When the lid of a benchtop centrifuge shuts, two steel blades drop through the deck into the lock. This part lines each opening, leads the blade in and keeps spills on the deck from running through.

Datum: centre of the opening, z = 0 on the deck's top.
- Opening: 12 x 39 mm, corner radius 4.5 mm, in 1.5 mm sheet. The part is fitted from above by hand and must stay in.
- Blade: 4 x 28 mm, centred when shut. It swings about the lid hinge, 447 mm behind and 35 mm above its tip, so the tip runs up to 1.4 mm forward of centre on its way in.
- Above: the shut lid is at z = 14 mm.
- Below: lock hooks move from z = -9 mm downwards.
- The blade may rub if the lid is pushed sideways.
- Wiped with water, detergent and 70% ethanol.
- Two per machine, 4,000 a year.

EPDM suits this job: it takes the cleaning liquids, gives when the blade rubs, and stretches enough to snap into the sheet. I compression-mould it in one piece.

The slot is 7 x 34 mm. That gives the 4 mm blade 1.5 mm each side, and the 28 mm width 3 mm at each end, of which the swing uses 1.4 mm. A 2 mm chamfer at the mouth leads in a blade that arrives off centre.

The pad stands 10 mm above the deck, so liquid has to rise that far before it reaches the slot. The shut lid still clears it by 4 mm.

A collar fills the 12 x 39 mm opening. Below the sheet it widens by 0.6 mm a side to hold the pad down, then tapers so that it can be pushed in. It ends at z = -4.5 mm, clear of the hooks.

Solid rubber beside the slot would be 13.5 mm thick and slow to cure. Two pockets from below leave walls of 2.3 to 3.5 mm there and a 2.5 mm roof.

The part in CadQuery (millimetres):

```python
"""Striker guide."""

import cadquery as cq

SKIN_T = 1.5
GUIDE, GUIDE_SLOT, GUIDE_H = (34, 48), (7, 34), 10
COLLAR_T = 2.5


def rounded_rect(width, length, radius):
    return cq.Sketch().rect(width, length).vertices().fillet(radius)


def make_grommet(size, slot, height):
    """A rubber pad on the deck (z = 0) with a collar that snaps through it."""
    pad = (
        cq.Workplane("XY")
        .placeSketch(rounded_rect(*size, 9))
        .extrude(height, taper=8)
        .faces(">Z")
        .edges()
        .fillet(2)
    )
    collar = (
        cq.Workplane("XY")
        .placeSketch(rounded_rect(slot[0] + 2 * COLLAR_T, slot[1] + 2 * COLLAR_T, 2 + COLLAR_T))
        .extrude(-SKIN_T)
    )
    lip = (
        cq.Workplane("XY", origin=(0, 0, -SKIN_T))
        .placeSketch(
            rounded_rect(slot[0] + 2 * COLLAR_T + 1.2, slot[1] + 2 * COLLAR_T + 1.2, 2.6 + COLLAR_T)
        )
        .extrude(-3, taper=20)
    )
    opening = (
        cq.Workplane("XY")
        .placeSketch(rounded_rect(*slot, 2))
        .extrude(height + 5, both=True)
    )
    # the rim of the slot on the top face
    x, y = slot[0] / 2 + 0.5, slot[1] / 2 + 0.5
    rim = cq.selectors.BoxSelector((-x, -y, height - 0.1), (x, y, height + 0.1))
    return pad.union(collar).union(lip).cut(opening).edges(rim).chamfer(height / 5)


# cored out
core = (
    cq.Workplane("XY")
    .placeSketch(rounded_rect(7.4, 37, 3))
    .extrude(GUIDE_H - COLLAR_T, taper=3)
)

guide = (
    make_grommet(GUIDE, GUIDE_SLOT, GUIDE_H)
    .cut(core.translate((-20.6 / 2, 0, 0)))
    .cut(core.translate((20.6 / 2, 0, 0)))
)

result = guide
```
